We need the piece that carries two battery boxes and the charger on the back of a slab lifter's mast. The mast is two upright 10 mm steel plates with inner faces 120 mm apart, and your part joins their rear edges.

Take the mast's centreline and the charger's mid-height as zero. The charger sits between the plates, against your front face. It has four M5 threads at 40 mm each side, at heights -16 and +24, and its screws come from behind. Each battery box hangs on an angle bracket against the same face, by two M6 screws from the front, 89 mm out, at heights 7 and 97. The brackets are 3 mm thick and the screws 10 mm long.

A full box weighs about 5.5 kg, with its centre up to 67 mm in front of your face. It works outdoors, in spray. 500 a year.

One flat plate can do all of this, so I cut it by laser from 6 mm mild steel S235, 210 x 140 mm with 6 mm corners. It is welded to the rear edges of both mast plates and coated with them.

The width leaves 16 mm outside the bracket screws. The height leaves 15 mm above the upper pair and 12 mm below the lower charger screws.

The thickness comes from the thread. The box screws enter from the front, so I tap the plate itself M6 and need no loose nuts behind it. Six millimetres gives a thread as long as its diameter, and a 10 mm screw through a 3 mm bracket fills it. The load is small: 54 N x 67 mm = 3.6 N m per box, or 40 N on screws 90 mm apart. The threads are drilled and tapped after welding, so that heat doesn't shift them. The charger's holes are plain 5.5 mm.

The part in CadQuery (millimetres):

```python
"""Battery bar."""

import cadquery as cq

MEDIUM = 6
CLEAR = {3: 3.2, 4: 4.5, 5: 5.5, 6: 6.6, 8: 9, 10: 11}
BATTERY_BAR_W, BATTERY_BAR_Z = 210, (425, 565)
BOX_X = 107
ANGLE_HOLE_IN = 18
ANGLE_HOLE_PITCH = 90
ANGLE_Z = 505
CHARGER_Z = 453
CHARGER_SCREWS = [(x, z) for x in (-40, 40) for z in (-16, 24)]
BRACKET_SCREWS = [(s * (BOX_X - ANGLE_HOLE_IN), ANGLE_Z + t * ANGLE_HOLE_PITCH / 2) for s in (-1, 1) for t in (-1, 1)]

bar = (
    cq.Workplane("XY")
    .box(BATTERY_BAR_W, BATTERY_BAR_Z[1] - BATTERY_BAR_Z[0], MEDIUM, centered=(True, True, False))
    .edges("|Z")
    .fillet(6)
    .translate((0, sum(BATTERY_BAR_Z) / 2 - CHARGER_Z, 0))
    .faces(">Z")
    .workplane(origin=(0, 0, 0))
    .pushPoints([(x, z - CHARGER_Z) for x, z in BRACKET_SCREWS])
    .hole(6)
    .faces(">Z")
    .workplane(origin=(0, 0, 0))
    .pushPoints(CHARGER_SCREWS)
    .hole(CLEAR[5])
)

result = bar
```
